Behind this half-round cover sit a delivery robot's charging contacts, brake release and docking camera. Datum: robot axis at the floor, y rearward.

- Plates inside: radius 242 with underside z 94, M4 threads at (±42, 227), (±196, 121); radius 238 with underside z 239, M4 threads at (±124, 189), (±217, 72). From 6 mm behind each thread the rim is cut away, 26 mm wide, to clear a thickening tab.
- Front cover: meets it at y 0. Tray above: z 286, radius 245.
- Contact carrier: 136 × 56 mm, centre z 138, front face y 235, back y 230.
- Brake knob: 30 mm across, z 205, gripped by hand and pulled 25 mm; the bracket behind it has its face at y 222.
- Camera: 50 × 20 mm, z 243 to 263, looking back.
- Bumper: ribbon switch 14 × 2 mm at z 43 to 57, plug 7 mm deep at the middle; a metal band hooks round the cover's ends.

A computer of up to 25 W and a motor drive inside need air. Splashes from mopping are likely. 1,000 a year, within radius 280.

Three openings, air slots and fixing tabs in one curved wall call for a moulding. It is ABS, 3 mm thick, 250 mm in radius.

The contact window is 138 × 58 mm, 1 mm larger all round than the carrier. A shroud runs inward from its edge to y 231, 4 mm past the carrier's front face. It narrows the way into the base to a gap of 1 mm all round, but doesn't seal it: a splash from behind can still get through. A closed-cell foam cord, 2 mm thick, must be pressed into this gap from outside once the cover is screwed on, and pulled out before the cover comes off. The knob's window is 70 × 42 mm, for fingers; its shroud ends 1 mm from the bracket, which closes it from behind.

The stiffening rib lies at z 176, where it passes unbroken between the two shrouds.

Fourteen slots of 36 × 4 mm, in two groups beside the knob, give about 2,000 mm² for air. A 46 × 16 mm slot serves the camera.

Eight tabs lie under the plates and are screwed from below. Their holes are drilled after moulding, since they cross the mould's opening direction.

The part in CadQuery (millimetres):

```python
"""Rear drum. Drawn as the front half and fitted turned round, with vents, and windows for the charging strips, the brake knob and the docking camera."""

import math
import cadquery as cq

WALL = 3  # of the large covers
SEAM = 0.8  # between fixed covers
COVE = WALL / 2
THIN_COVE = 1.2
RIB_H, RIB_TIP, RIB_TAPER, TONGUE_L, TONGUE_PLAY = 7, 1.2, 2.5, 7, 0.4  # ribs inside the covers, and the tongues that back a neighbour
DRUM_R, DRUM_TOP_R = 250, 245
SKIRT_Z, SKIRT_TUCK, CREASE_Z, DRUM_Z = 34, 2, 242, 286
BUMPER_Z = 43
BUMPER_H = 14
HOOK_NOTCH = 2.8
GROOVE_R = 249
DRUM_RIB_Z = (150, 176)  # front half, rear half
VENT_X, VENT_Z = 78, 210
CHASSIS_Z = 94
CHASSIS_T = 10
DECK_T = 4
PILLAR_L = 135
CHASSIS_TOP = CHASSIS_Z + CHASSIS_T
MID_Z = CHASSIS_TOP + PILLAR_L
MID_TOP = MID_Z + DECK_T


def both(*points):
    """Each point on the left, then on the right."""
    return [(side * x, *rest) for x, *rest in points for side in (-1, 1)]


DRUM_TOP_TABS, DRUM_LOW_TABS = both((124, 189), (217, 72)), both((42, 227), (196, 121))
TAB_W, TAB_LAND = 18, 6
BRACKET_HOLE = 34
CONTACT_Y = 230
CONTACT_Z = CHASSIS_TOP + BRACKET_HOLE
CARRIER = (136, 56, 5)
KNOB_Y = 222
KNOB_Z = MID_Z - BRACKET_HOLE
KNOB_WINDOW = (70, 42)
DOCK_CAMERA_SIZE = (50, 24, 20)
RIGHT = (1, 0, 0)
FRONT = (0, -1, 0)
BACK = (0, 1, 0)
FAR = 300  # beyond any cover


def tan(degrees):
    return math.tan(math.radians(degrees))


def web(at, way, across, width, length, spread=0):
    """A rib that thickens by its draft along the way, and spreads by an angle at each edge."""
    return (
        cq.Workplane(cq.Plane(at, across, way))
        .rect(width, RIB_TIP)
        .workplane(offset=length)
        .rect(width + 2 * length * tan(spread), RIB_TIP + 2 * length * tan(0.6))
        .loft(ruled=True)
    )


def coved(wall, bodies, radius, low, high):
    """A drum wall with bodies that stand on its inside between two heights, rounded at their roots."""

    def on_skin(p):
        return abs(math.hypot(p.x, p.y) - (DRUM_R - WALL)) < 0.01 and p.y < -50 and low < p.z < high

    for body in bodies:
        wall = wall.union(body)
    return wall.edges().filter(lambda e: on_skin(e.startPoint()) and on_skin(e.endPoint())).fillet(radius)


def turned(corners):
    """A body of revolution about Z, from corners (r, z)."""
    return cq.Workplane("XZ").polyline(corners).close().revolve(360, (0, 0, 0), (0, 1, 0))


def frustum(w, h, r, plane, length, draft):
    """A rounded rectangle on the plane that narrows by its draft along the normal."""
    return cq.Workplane(plane).rect(w - 2 * r, h - 2 * r).offset2D(r).extrude(length, taper=draft)


def rib_section(z):
    """A level rib, rooted halfway into the wall, as points (z, depth under the skin)."""
    tip, deep = RIB_TIP / 2, WALL + RIB_H
    root = tip + (deep - WALL / 2) * tan(RIB_TAPER)
    return [(z - root, WALL / 2), (z - tip, deep), (z + tip, deep), (z + root, WALL / 2)]


def drum_wall():
    """The drum, tucked in at the skirt and tapered above its crease."""
    skin = [(DRUM_R - SKIRT_TUCK, SKIRT_Z), (DRUM_R, BUMPER_Z - 2), (DRUM_R, CREASE_Z), (DRUM_TOP_R, DRUM_Z)]
    return turned(skin + [(r - WALL, z) for r, z in reversed(skin)])


def drum_core():
    """The space below the crease, out to the middle of the wall."""
    return cq.Workplane("XY", origin=(0, 0, BUMPER_Z)).circle(DRUM_R - WALL / 2).extrude(CREASE_Z - BUMPER_Z)


DRUM_TABS = [(DRUM_TOP_TABS, MID_Z), (DRUM_LOW_TABS, CHASSIS_Z)]


def drum_half(rib_z):
    """The front half of the drum, with the bumper's groove and the tabs that lie under the frame's plates: each half comes off by screws from below."""
    drum_tabs = []
    for tabs, z in DRUM_TABS:
        for x, y in tabs:
            root = cq.Plane((x, -DRUM_R, z - WALL / 2), RIGHT, BACK)
            more = (DRUM_R - y - TAB_LAND) * tan(0.6)
            tab = frustum(TAB_W + 2 * more, WALL + 2 * more, 0.5 + more, root, DRUM_R - y + 8, 0.6)
            drum_tabs.append(tab.intersect(drum_core()))
    half = coved(drum_wall(), drum_tabs, THIN_COVE, CHASSIS_Z - 10, CREASE_Z - 0.5)

    half = half.union(turned([(DRUM_R - depth, z) for z, depth in rib_section(rib_z)]))
    half = half.cut(turned([(GROOVE_R, BUMPER_Z - 0.2), (FAR, BUMPER_Z - 5), (FAR, BUMPER_Z + BUMPER_H + 5), (GROOVE_R, BUMPER_Z + BUMPER_H + 0.2)]))
    half = half.cut(cq.Workplane("XZ", origin=(0, -DRUM_R, BUMPER_Z + BUMPER_H / 2)).circle(9 / 2).extrude(-(WALL + 1)))
    half = half.intersect(cq.Workplane("XZ", origin=(0, -SEAM / 2, 0)).rect(2 * FAR, 2 * FAR).extrude(FAR))
    half = half.cut(frustum(2 * FAR, BUMPER_H + 1.6, 0.5, cq.Plane((0, 0, BUMPER_Z + BUMPER_H / 2), RIGHT, FRONT), HOOK_NOTCH, 3))
    for at in both((DRUM_R - WALL - TONGUE_PLAY - 2.5, TONGUE_L, rib_z)):
        half = half.union(web(at, FRONT, RIGHT, 4.8, TONGUE_L + 3, 0.6))
    return half


def drum_holes():
    """Drilled after moulding."""
    return [(x, -y, z - WALL) for tabs, z in DRUM_TABS for x, y in tabs]


def rear_windows(grow=0.0):
    """Round the charging strips, and round the brake knob."""
    windows = [(CARRIER[0] + 2, CARRIER[1] + 2, CONTACT_Y, CONTACT_Z), (*KNOB_WINDOW, KNOB_Y, KNOB_Z)]
    return [frustum(w + 2 * grow, h + 2 * grow, 7 + grow, cq.Plane((0, -y - 1, z), RIGHT, FRONT), 30, -2) for w, h, y, z in windows]


drilled = True

shrouds = [shroud.intersect(drum_core()) for shroud in rear_windows(2.5)]
part = coved(drum_half(DRUM_RIB_Z[1]), shrouds, COVE, CHASSIS_TOP, MID_Z - 7)
for window in rear_windows():
    part = part.cut(window)

vents = (
    cq.Workplane("XZ", origin=(0, -200, 0))
    .pushPoints([(x + 10 * i, z) for x, z in both((VENT_X, VENT_Z)) for i in range(-3, 4)])
    .slot2D(36, 4, 90)
    .extrude(60)
)
camera_window = (
    cq.Workplane("XZ", origin=(0, -200, MID_TOP + DOCK_CAMERA_SIZE[2] / 2))
    .slot2D(DOCK_CAMERA_SIZE[0] - 4, DOCK_CAMERA_SIZE[2] - 4)
    .extrude(60)
)
part = part.cut(vents).cut(camera_window)

for at in drum_holes() if drilled else []:
    part = part.cut(cq.Workplane("XY", origin=at).circle(5 / 2).extrude(WALL))

result = part
```
